A toe for a toy gorilla; two lie side by side on each foot, in lanes 8 mm wide.

- Datum: the first of three studs in a row, 8 mm apart and 4.85 mm across by 1.7 high. The first two stand on one level. The third, 16 mm from the datum, stands 3.2 mm higher.
- The toe presses onto all three.
- It should be highest over the raised stud, at 9.6 mm above the lower level, and run down smoothly to the first stud. Nothing is built on top.
- The floor lies past the raised end, 24 mm from the datum, and comes to 23 mm as the body rocks.
- The foot itself rolls on a wheel, so the toe carries nothing but a child's push.
- Needed: 240,000 a year.

Three studs in a row make the piece 23.8 mm long. Its raised end lies 19.9 mm from the first stud, so it stays 3 mm off the floor when the body rocks.

The underside steps up 3.2 mm at the high end, and there is a grip on each level. ABS in a two-part mould suits this; the parting line simply steps up under the high end.

The top is one arc of about 40 mm radius. It is level at the high end, 9.6 mm up, and runs down to an upright edge of 1.7 mm, so that the toe doesn't end in a thin lip. There are no studs on it.

The roof is 1.2 mm thick where there is height for it. Over the lowest stud the room inside must stay 1.8 mm high to clear the 1.7 mm stud, so there the roof thins to just under 1 mm, measured upright. The toe takes only a child's push, and the stud's top lies 0.1 mm under the thin spot to bear it, so I accept that.

CAD program (CadQuery, mm):

```python
"""Curve 1x3. The toe: its high end stands one plate above the rest.
The origin is at the middle stud, on the lower level: the first stud, the brief's datum, is at x = 8, and the raised one at x = -8."""

import math
import cadquery as cq

PITCH = 8.0
PLAY = 0.1                  # off each side of a brick
BRICK = 9.6
PLATE = 3.2
GRIP_D = 4.8
GRIP_H = 1.8                # the grip has no draft
RIM = PITCH / 2 - PLAY - GRIP_D / 2
POST_D = PITCH - GRIP_D
WALL = 1.2
LIP = 1.7                   # the upright foot of a slope
DRAFT = 0.6                 # degrees
BOSS_DRAFT = 1.0            # on hidden tubes and bosses


def length(studs):
    return studs * PITCH - 2 * PLAY


def blank(nx, ny, height):
    """The drafted block that a brick is cut from."""
    return cq.Workplane("XY").rect(length(nx), length(ny)).extrude(height, taper=DRAFT)


def column(d, height, spread):
    """A post or bore under a brick: straight in the grip, drafted above it (spread 1 widens, -1 narrows)."""
    top = d / 2 + spread * (height - GRIP_H) * math.tan(math.radians(BOSS_DRAFT))
    return (
        cq.Workplane("XZ")
        .polyline([(0, 0), (d / 2, 0), (d / 2, GRIP_H), (top, height), (0, height)])
        .close()
        .revolve(360, (0, 0, 0), (0, 1, 0))
    )


def underside(nx, height):
    """The room under a brick one stud wide, round the posts that grip the studs."""
    size = length(nx) - 2 * RIM, length(1) - 2 * RIM
    room = (
        cq.Workplane("XY")
        .rect(*size)
        .extrude(GRIP_H)
        .faces(">Z")
        .workplane()
        .rect(*size)
        .extrude(height - GRIP_H, taper=DRAFT)
    )
    for i in range(nx - 1):
        x = (i - (nx - 2) / 2) * PITCH
        room = room.cut(column(POST_D, height, 1).translate((x, 0, 0)))
        if height > PLATE:  # a web ties each post to the walls
            web = (
                cq.Workplane("XY", origin=(x, 0, height))
                .rect(RIM, PITCH)
                .extrude(WALL / 2 - height, taper=DRAFT)
            )
            room = room.cut(web)
    return room


def bow(crown, foot):
    """The point half way along x on an arc that is level at its crown and runs down to foot."""
    run, drop = foot[0] - crown[0], crown[1] - foot[1]
    radius = (run**2 + drop**2) / (2 * drop)
    return crown[0] + run / 2, crown[1] - radius + math.sqrt(radius**2 - run**2 / 4)


def notch(x, n, z):
    """What is cut from under a stretch of n studs that stands z higher than the rest."""
    half = n * PITCH / 2
    return (
        cq.Workplane("XZ")
        .polyline([(x - half - PLAY, 0), (x + half + PLAY, 0), (x + half, z), (x - half, z)])
        .close()
        .extrude(PITCH, both=True)
    )


end = length(3) / 2
crown, foot = (-end, BRICK), (end, LIP)


def outline():
    """The side view of the brick, in XZ."""
    return (
        cq.Workplane("XZ")
        .moveTo(-end, 0)
        .lineTo(end, 0)
        .lineTo(*foot)
        .threePointArc(bow(crown, foot), crown)
        .close()
    )


roof = outline().offset2D(-WALL, "intersection").extrude(PITCH, both=True)
piece = blank(3, 1, BRICK).intersect(outline().extrude(PITCH, both=True))

# (x, studs along x, z) of each stretch that grips studs
for x, n, z in [(-PITCH, 1, PLATE), (PITCH / 2, 2, 0)]:
    grip = cq.Workplane("XY", origin=(x, 0, z)).box(
        length(n), length(1), GRIP_H, centered=(True, True, False)
    )
    room = underside(n, BRICK - z).translate((x, 0, z))
    piece = piece.cut(roof.union(grip).intersect(room))
    if z:
        piece = piece.cut(notch(x, n, z))

result = piece
```
